In a two-stage robot arm an endless belt on the column pulls the second stage along, and this piece ties the two together; each robot has two arms, mirror images of each other, so 600 are needed a year. From the column's centre line and front face, the column fills x = -30 to 30, y = 0 to 40; the stage's side face is at x = 12.5, y = 70 to 115, with M6 threads at y = 84, 20 mm apart in height; and the belt, 16 mm wide, runs vertically at x = 51 with its back at y = 41.6, held by a toothed strip on four M4 screws, ±13 mm across and ±10 mm in height. The belt pulls with up to 570 N when the arm is braked at full drive force, the piece travels 450 mm along the column, and a cover closes the space at y = 98 and x = 108.5.

The belt runs beside the column and the stage behind it, so the piece is a thick stepped bracket, milled from 6061 plate. One leg lies on the stage's side from y = 73 to 95, inside the cover. The other comes forward at x = 32, 2 mm clear of the passing column, and offers the belt a flat face at y = 41.6.

That face runs from x = 32 to 70 and takes the strip's four M4 screws in blind threads 11 mm deep. Two M6 screws pass through 31.5 mm of metal into the stage.

The belt pulls 38.5 mm out from the stage, so 570 N makes about 22 N·m. A height of 40 mm gives the joint a base to resist that. The belt also runs 42.4 mm in front of the two M6 screws, so it twists the piece on the stage's side with another 24 N·m. With the screws 20 mm apart, and with their share of the pull, each must hold 1.24 kN by friction. Tightened to 10 N·m, an M6 clamps with about 9 kN, but the tilt takes 1.1 kN of that off one screw, and the 7.9 kN left hold only 1.19 kN at a friction of 0.15. That is too little: the piece as drawn can slip when the arm is braked at full force. The two screws, and their threads in the stage, must stand 28 mm apart instead of 20, which the height of 40 mm has room for. Each must then hold 0.91 kN, and the weaker one, with 8.2 kN of clamp left, holds 1.23 kN, so long as that torque is kept. The shape is symmetrical about its mid-height, so the same piece turned over fits the mirrored arm, and one program and one drilling jig serve both.

CAD program (FreeCAD, mm):

```python
"""Stage dog."""

import math

import FreeCAD as App
import Part
from FreeCAD import Vector

X = Vector(1, 0, 0)
Y = Vector(0, 1, 0)
Z = Vector(0, 0, 1)


def grid(us, vs):
    return [(u, v) for u in us for v in vs]


def pair(half, middle=0):
    return (middle - half, middle + half)


PITCH = {3: 0.5, 4: 0.7, 5: 0.8, 6: 1, 8: 1.25, 10: 1.5, 12: 1.75}  # ISO metric coarse
TAP_DRILL = {3: 2.5, 4: 3.3, 5: 4.2, 6: 5, 8: 6.8, 10: 8.5, 12: 10.2}
CLEAR = {3: 3.4, 4: 4.5, 5: 5.5, 6: 6.6, 8: 9, 10: 11, 12: 13.5}  # ISO 273, medium
SPACER_T = 3
WHEEL_W = 32
BELT_OUT = SPACER_T + WHEEL_W / 2  # from the face that a pulley stands on to the pulley's middle
COLUMN_W = 60
COLUMN_D = 40
DOUBLING_OUTSIDE = 40.2
DOUBLING_T = 1.5
DOUBLING_PLAY = 0.5
DOUBLING_X, DOUBLING_Y = COLUMN_W / 2 + BELT_OUT + 2, COLUMN_D / 2 - DOUBLING_PLAY
DOUBLING_R = DOUBLING_OUTSIDE / 2 + DOUBLING_PLAY + DOUBLING_T  # to the belt's back
DOG_H = 40
DOG_SCREWS = pair(10)
STRIP_HOLES = grid(pair(13), pair(10))
STAGE_DOG_SCREW_Y = 84
STAGE_DOG_X = 44
STAGE_X = -10
STAGE_W = 45


def prism(corners, start, end):
    """Extrudes an outline along z. A corner is (x, y), or (x, y, radius)."""
    points = [Vector(c[0], c[1], start) for c in corners]
    edges = []
    ends = []  # where the outline enters and leaves each corner
    for i, corner in enumerate(corners):
        p = points[i]
        if len(corner) < 3:
            ends.append((p, p, None))
            continue
        radius = corner[2]
        back = (points[i - 1] - p).normalize()
        ahead = (points[(i + 1) % len(points)] - p).normalize()
        half = back.getAngle(ahead) / 2
        reach = radius / math.tan(half)
        middle = p + (back + ahead).normalize() * (radius / math.sin(half) - radius)
        ends.append((p + back * reach, p + ahead * reach, middle))
    for i, (enter, leave, middle) in enumerate(ends):
        if middle is not None:
            edges.append(Part.Arc(enter, middle, leave).toShape())
        edges.append(Part.LineSegment(leave, ends[(i + 1) % len(ends)][0]).toShape())
    return Part.Face(Part.Wire(edges)).extrude(Z * (end - start))


def on(axis, level, points):
    """Points (u, v) on the plane at that level of an axis."""
    return [Vector(*{"x": (level, u, v), "y": (u, level, v), "z": (u, v, level)}[axis]) for u, v in points]


def moved(points, by):
    return [(u + by[0], v + by[1]) for u, v in points]


def drill(part, points, way, d, depth):
    for p in points:
        part = part.cut(Part.makeCylinder(d / 2, depth, p, way))
    return part


def clear(part, points, way, m, depth):
    """Clearance holes."""
    return drill(part, points, way, CLEAR[m], depth)


def tap(part, points, way, m, depth):
    """Blind tapped holes: the drill goes three pitches deeper than the thread."""
    part = drill(part, points, way, m, depth)
    return drill(part, points, way, TAP_DRILL[m], depth + 3 * PITCH[m])


STAGE_SIDE = STAGE_X + STAGE_W / 2


def make_stage_dog():
    """Reaches from the second stage to the back strand of the doubling belt"""
    left, right, face, ys = COLUMN_W / 2 + 2, DOUBLING_X + 19, DOUBLING_Y + DOUBLING_R, pair(11, STAGE_DOG_SCREW_Y)
    outline = [(STAGE_SIDE, ys[0]), (left, ys[0], 6), (left, face), (right, face), (right, 58, 2), (STAGE_DOG_X, 58, 6), (STAGE_DOG_X, ys[1], 2), (STAGE_SIDE, ys[1])]
    part = prism(outline, *pair(DOG_H / 2))
    part = clear(part, on("x", STAGE_DOG_X, grid((STAGE_DOG_SCREW_Y,), DOG_SCREWS)), X * -1, 6, STAGE_DOG_X - STAGE_SIDE)
    return tap(part, on("y", face, moved(STRIP_HOLES, (DOUBLING_X, 0))), Y, 4, 11)


result = make_stage_dog()
Part.show(result)
```
